- Needed: the radar dish of a toy rover, hung between two steel balls by a child of five.
- Balls: 12.7 mm across, centres 95.5 mm apart, one 6 mm higher than the other.
- Under each ball two rod heads slope away. The one that slopes toward the other ball offers a rest 1.9 mm below the ball's centre, measured square to the part; the second lies lower.
- The balls stand on two hinged frames. The part should tie them together, yet lift off by hand so that they can fold.
- It should look like a dish about 50 mm across, set lower than its two ends.
- Load: its own weight and careless fingers. It should weigh no more than 3 g, since the frames stand by friction.
- It reaches the child flat.
- 30,000 a year.

A part that comes flat and weighs so little wants to be a card. I cut and crease it from 0.5 mm PP on a steel-rule die; it weighs about 1.5 g, and PP creases can be bent again and again.

The dish is six-sided, 49 mm across. From two opposite ends a strip 12.4 mm wide, or 13.5 mm along its crease, rises at 42 degrees, then bows back over to end about 16 degrees off parallel with the dish. This sets the dish below its ends. The bow also gives spring: the child hangs one end, then bends the card until the other fits.

Each end is a closed ring, 25.5 mm outside, with a 12.9 mm hole. That leaves 0.1 mm round the ball, so the ring drops over and rests on the higher rod head. A closed ring ties the frames in every direction but up, where an open hook could slip off sideways. The strips leave their creases on a 23-degree slant.

The part in CadQuery (millimetres):

```python
"""Radar. A dish, creased at both ends, between two round eyes. The inner part of each eye lies in the strip's bow."""

from math import cos, radians, sin, sqrt
import cadquery as cq

BALL_D = 12.7
ROD_L = 58  # from ball to ball
PITCH = ROD_L + BALL_D
HALF = PITCH / 2
SHEET = 0.5  # a crease is drawn as a bend of one thickness's radius
DISH_AF, DISH_L, DISH_ROUND = 49, 49, 2
STRIP_W, RAMP_L, RAMP_ANGLE = 13.5, 10, 42
TAB_R, TAB_ANGLE, TAB_SKEW = 14.5, 43.5, 23  # each arm leaves its crease on a slant, and bows over to its ball
RADAR_EYE_D, RADAR_HOLE_D = 25.5, BALL_D + 0.2  # a closed ring that drops over a top ball
RADAR_SEAT = 1.9
TYRE_BORE = 33
TYRE_CORD = 3
TYRE_R = (TYRE_BORE + TYRE_CORD) / 2
DECK_RISE = 33
AXLE_Z = TYRE_R + TYRE_CORD / 2
DECK_Z = AXLE_Z + DECK_RISE
REAR_LEAN, SIDE_LEAN = 26, 37  # the triangles, outward from upright
TRIANGLE_H = PITCH * sqrt(3) / 2
REAR = cq.Plane((-HALF, 0, DECK_Z), (0, 1, 0), (cos(radians(REAR_LEAN)), 0, sin(radians(REAR_LEAN))))
SIDE = cq.Plane((0, HALF, DECK_Z), (1, 0, 0), (0, -cos(radians(SIDE_LEAN)), sin(radians(SIDE_LEAN))))
TOPS = [triangle.toWorldCoords((0, TRIANGLE_H, 0)) for triangle in (REAR, SIDE)]


class Fold:
    """A fold that starts at a point of its parent's underside and runs along a heading. The flap lies to its left; + folds up."""

    def __init__(self, parent, start, heading, length, angle, radius=SHEET, thickness=SHEET):
        self.length, self.angle, self.thickness = length, angle, thickness
        place = cq.Location(start, (0, 0, 1), heading)
        self.line = parent.flap.location * place if parent else place
        self.centre = thickness + radius if angle > 0 else -radius
        turn = cq.Location((0, 0, self.centre), (1, 0, 0), angle)
        self.flap = cq.Plane(self.line * turn * cq.Location((0, 0, -self.centre)))

    def bend(self, width):
        """The bent sheet between the parent and the flap, centred on the fold's length."""
        section = cq.Plane(self.line * cq.Location((0, 0, 0), (1, 0, 0), 90))
        return (
            cq.Workplane(section)
            .moveTo(self.length / 2, self.thickness / 2)
            .rect(width, self.thickness)
            .revolve(abs(self.angle), (0, self.centre), (1 if self.angle > 0 else -1, self.centre))
        )


RAMP = Fold(None, (DISH_L / 2, STRIP_W / 2, 0), -90, STRIP_W, RAMP_ANGLE)
RAMP_WAY = cq.Vector(-sin(radians(TAB_SKEW)), cos(radians(TAB_SKEW)), 0)
RAMP_STEP = STRIP_W / 2 * sin(radians(TAB_SKEW))
RAMP_ENDS = [RAMP_WAY * (RAMP_L - RAMP_STEP), cq.Vector(STRIP_W, 0, 0) + RAMP_WAY * (RAMP_L + RAMP_STEP)]
TAB = Fold(RAMP, RAMP_ENDS[0], TAB_SKEW, STRIP_W * cos(radians(TAB_SKEW)), -TAB_ANGLE, TAB_R)
RADAR_HOLE_AT = ((TOPS[1] - TOPS[0]).Length / 2 - TAB.flap.toWorldCoords((TAB.length / 2, 0, RADAR_SEAT)).x) / TAB.flap.yDir.x


def half_dish():
    """Half of the six-sided dish."""
    side = DISH_AF / sqrt(3) / 2
    return (
        cq.Workplane("XY")
        .polyline([(0, -DISH_AF / 2), (side, -DISH_AF / 2), (DISH_L / 2, -STRIP_W / 2), (DISH_L / 2, STRIP_W / 2), (side, DISH_AF / 2), (0, DISH_AF / 2)])
        .close()
        .extrude(SHEET)
        .edges("|Z")
        .edges("not(<X or >X)")
        .fillet(DISH_ROUND)
    )


ramp = (
    cq.Workplane(RAMP.flap)
    .polyline([(0, 0), (STRIP_W, 0), RAMP_ENDS[1].toTuple(), RAMP_ENDS[0].toTuple()])
    .close()
    .extrude(SHEET)
)

centre = cq.Workplane(TAB.flap).moveTo(TAB.length / 2, RADAR_HOLE_AT)
eye = (
    cq.Workplane(TAB.flap)
    .moveTo(TAB.length / 2, RADAR_EYE_D / 2)
    .rect(2 * RADAR_EYE_D, RADAR_EYE_D)
    .extrude(SHEET)
    .union(TAB.bend(2 * RADAR_EYE_D))
    .intersect(centre.circle(RADAR_EYE_D / 2).extrude(RADAR_EYE_D / 2, both=True))
)
hole = (
    cq.Workplane(TAB.flap)
    .moveTo(TAB.length / 2, RADAR_HOLE_AT)
    .circle(RADAR_HOLE_D / 2)
    .extrude(BALL_D / 2, both=True)
)
strip = (
    half_dish()
    .union(RAMP.bend(RAMP.length))
    .union(ramp)
    .union(TAB.bend(TAB.length))
    .union(eye)
    .cut(hole)
    .mirror("YZ", union=True)
)

result = strip
```
